Needed at 300 a year, twelve to a machine, this part seats the countersunk M8 screws that hold the visible sheet covers on the base of a lapping machine. The screw's 90 degree head measures 17.9 mm across and must not stand proud; the cover is only 1.5 mm thick, has a 9 mm hole, and is backed round that hole by a steel sleeve of 18 mm outside diameter. A class 8.8 screw may pull with up to 21 kN, the screws are drawn at each service, and operators brush against the covers and wipe them down with water.

A head of this size is about 5 mm deep, so a 1.5 mm sheet cannot be countersunk for it. The washer supplies the missing depth. It is 6 mm thick, with a 90 degree countersink that opens to 17.92 mm, so the head ends flush, and 1.5 mm of plain 9 mm hole remains under the cone.

The foot is 26 mm across and covers the 18 mm sleeve behind the sheet, so the pull goes straight through. Seen along the screw, the cone has an area of π/4 × (17.92² − 9²) = 189 mm². At 21 kN that is 111 MPa, well within 6061-T6.

The upper outer edge has a 3 mm radius, so that neither hand nor cloth catches on it. The washer is turned, countersunk and parted from bar in aluminium, then polished. Paint in the countersink would be chipped by the screw head at the first service.

The model, in OpenSCAD:

```openscad
// Trim washer.

$fn = 96;

TRIM_D = 26;
TRIM_T = 6;
TRIM_SINK = 17.92;
TRIM_R = 3;  // rounding of the top rim
hole = 9;    // M8 clearance

// Points of a quarter arc, from the outer side up to the top.
function rim(x, y, r) =
    [for (i = [0 : $fn / 4]) let (a = i * 360 / $fn) [x + r * cos(a), y + r * sin(a)]];

rotate_extrude()
    polygon(concat(
        [[hole / 2, 0], [TRIM_D / 2, 0]],
        rim(TRIM_D / 2 - TRIM_R, TRIM_T - TRIM_R, TRIM_R),
        [[TRIM_SINK / 2, TRIM_T], [hole / 2, TRIM_T - (TRIM_SINK - hole) / 2]]
    ));
```
